- One of two walls joining a roll gripper's beam to the deck plate above it, with the grip cylinder between them.
- Datum: the beam's top face and the housing's front end.
- The deck's underside is 135 mm above the datum. The beam is 160 mm wide, its edges are rounded to 10 mm, which leaves 140 mm of flat top, and it runs on 475 mm behind the walls.
- The cylinder is 114 mm square and 207 mm long, on the centre line. It is screwed to a front plate 15 mm thick and 124 mm wide that fits between the walls.
- Behind, the cylinder's ports need 10 mm before a removable cover. Two M6 screws hold the cover to each wall, 48 mm above and below mid-height.
- Load: a 150 kg roll whose centre swings up to 610 mm out from the deck.
- 400 a year.

The wall is a plain rectangle: deck and cover are flat, the front end is free, and the beam is flat under all but the wall's outer 4 mm. Height is the 135 mm between beam and deck. Length is front plate, cylinder and port room: 15 + 207 + 10 = 232 mm.

That length makes it very stiff in its own plane. The roll's 1,470 N × 0.61 m = 900 N m, shared by two walls of 12 × 232 mm, is about 4 MPa. The thickness is set by the cover screws instead. An M6 thread in a 12 mm edge keeps 3 mm of metal on each side.

It is laser-cut from S235 and welded to beam, deck and front plate, so the cylinder's housing is also the gripper's neck. With the walls 124 mm apart, their outer faces stay 6 mm inside the beam's sides but stand 4 mm out over its rounded corners, which lie 0.8 mm lower there. The outer weld fills that groove. At 4 MPa a 12 mm wall passes on about 50 N per mm of its length, only 25 MPa in a weld throat of 2 mm.

The M6 holes are drilled and tapped 14 mm deep before welding. Afterwards the beam lies 67.5 − 48 = 19.5 mm below the axis of the lower holes and keeps an ordinary drill out. The cover, screwed on for the welding, holds the walls' rear ends in place.

The model, in build123d:

```python
"""House side, lying flat. x and the heights CRANK_FOOT and BEAM_TOP are measured from the gripper's tilt pin.

The front end is at x = -345 and the cover's end at x = -113. y runs up from mid-height, so the beam's top is at y = -67.5. z is the thickness.
"""

from functools import cache
from math import radians, tan
from build123d import *

PITCH = {4: 0.7, 5: 0.8, 6: 1, 8: 1.25, 10: 1.5, 12: 1.75, 16: 2}
CRANK_FOOT = -75
DECK_T = 15
BEAM_TOP = -225
HOUSE_X = (-345, -113)
HOUSE_T = 12
HOUSE_SCREW_Z = 48
HOUSE_H = CRANK_FOOT - DECK_T - BEAM_TOP
CUT = Mode.SUBTRACT
UP = (0, 0, 1)


def outline(corners):
    """A face through corners (x, y) or (x, y, radius)."""
    with BuildSketch() as sketch:
        Polygon(*[c[:2] for c in corners], align=None)
        for x, y, *radius in corners:
            if radius:
                fillet(sketch.vertices().sort_by_distance((x, y, 0))[0], radius[0])
    return sketch.sketch


def half(points):
    """The half section (radius, z) of a round piece."""
    return Plane.XZ * outline(points)


def block(x, y, z, r=0, mode=Mode.ADD):
    """A block over three spans, its upright edges rounded."""
    corners = [(x[0], y[0]), (x[1], y[0]), (x[1], y[1]), (x[0], y[1])]
    extrude(Pos(0, 0, z[0]) * outline([(*c, r) if r else c for c in corners]), z[1] - z[0], dir=UP, mode=mode)


def both(size):
    return -size / 2, size / 2


@cache
def tap_drilling(d, depth):
    core, deep = (d - PITCH[d]) / 2, depth + 3 * PITCH[d]
    with BuildPart() as tool:
        revolve(half([(0, 0), (d / 2, 0), (d / 2, -depth), (core, -depth), (core, -deep), (0, -deep - core * tan(radians(31)))]), Axis.Z)
    return tool.part


def blind_thread(d, depth):
    """A tapped blind hole, down from each of the current places."""
    add(tap_drilling(d, depth), mode=CUT)


def facing(point, normal):
    return Plane(origin=point, z_dir=normal).location


with BuildPart() as side:
    block(HOUSE_X, both(HOUSE_H), (0, HOUSE_T))
    with Locations([facing((HOUSE_X[1], y, HOUSE_T / 2), (1, 0, 0)) for y in (-HOUSE_SCREW_Z, HOUSE_SCREW_Z)]):
        blind_thread(6, 14)

result = side.part
```
